The robot's internal carrier, about 10 kg loaded, slides in from the bow on two of these, one each side. It first crosses a hard-anodised seal bore of 154 mm diameter that must not be scratched. It then rides on two flat aluminium rails, whose faces lie 77.5 mm from the hull's axis and are tilted 32° from the bottom. Once home, the carrier is held elsewhere, and the part must clear the rails by 1.5 mm.

The carrier's underside is flat, 2 mm aluminium, 55 mm below the axis. M3 x 8 screws come down through slots in it, 38.5 mm from the centreline: one in the middle and one 330 mm to each side. Sideways there is room from 33.5 to 49 mm off the centreline; further in, nuts stand out below the sheet. Lengthways there is 729 mm, with the middle screw 368 mm from the front end. 60 a year.

Acetal slides on anodised aluminium without grease and is too soft to scratch it, so the runner is simply a sawn acetal strip, 714 mm long and 12 mm wide.

Its top lies flat on the carrier. Its sole is cut at 32°, 76 mm from the hull's axis: this gives the 1.5 mm clearance to the rails at home and passes the 77 mm radius of the bore with 0.6 mm to spare at its edges. The strip is therefore 13.4 mm deep on its inner side and 5.9 mm on its outer side.

Both ends are sawn to 30° ramps, which ride over the edges of bore and rails in either direction.

Three M3 threads are 7 mm deep, for the 6 mm of screw below the sheet. At least 1 mm of acetal remains under each drilled hole, so no screw can reach the bore.

CAD program (build123d, mm):

```python
"""Sled runner. X runs along the hull from the middle screw, Y sideways from the centreline, Z up from the carrier's underside, 55 mm below the hull's axis."""

import math
from build123d import *

PITCH = {3: 0.5, 4: 0.7, 5: 0.8}  # ISO metric coarse
HULL_R = 90
HULL_Z = HULL_R
RING_BORE_R = 77
TRAY_Z = 35
TRAY_W = 98
RAIL_ANGLE = 32
RUNNER_R = RING_BORE_R - 1
RUNNER_L = 714
RUNNER_Y = 34
RUNNER_W = 12
RUNNER_BEVEL = 60
RUNNER_SCREW_Y = 38.5
RUNNER_PITCH = 330
RUNNER_TAP = 7


def tapped(d, depth):
    """A blind tapped hole at each current location, drilled three pitches deeper."""
    Hole(d / 2, depth)
    Hole((d - PITCH[d]) / 2, depth + 3 * PITCH[d])


def sole_height(y):
    """Height of a runner's sole at y, from the carrier's underside."""
    angle = math.radians(RAIL_ANGLE)
    return HULL_Z - TRAY_Z - RUNNER_R / math.cos(angle) + y * math.tan(angle)


RUNNER_SECTION = [(RUNNER_Y, 0), (RUNNER_Y, sole_height(RUNNER_Y)), (RUNNER_Y + RUNNER_W, sole_height(RUNNER_Y + RUNNER_W)), (RUNNER_Y + RUNNER_W, 0)]

run = RUNNER_L / 2 / math.tan(math.radians(RUNNER_BEVEL))
with BuildPart() as runner:
    with BuildSketch(Plane.YZ):
        Polygon(*RUNNER_SECTION, align=None)
    extrude(amount=RUNNER_L / 2, both=True)
    with BuildSketch(Plane.XZ):  # both ends are ramps
        Polygon((RUNNER_L / 2, 0), (-RUNNER_L / 2, 0), (0, -run), align=None)
    extrude(amount=TRAY_W, both=True, mode=Mode.INTERSECT)
    with Locations((0, RUNNER_SCREW_Y)):
        with GridLocations(RUNNER_PITCH, 0, 3, 1):
            tapped(3, RUNNER_TAP)

result = runner.part
```
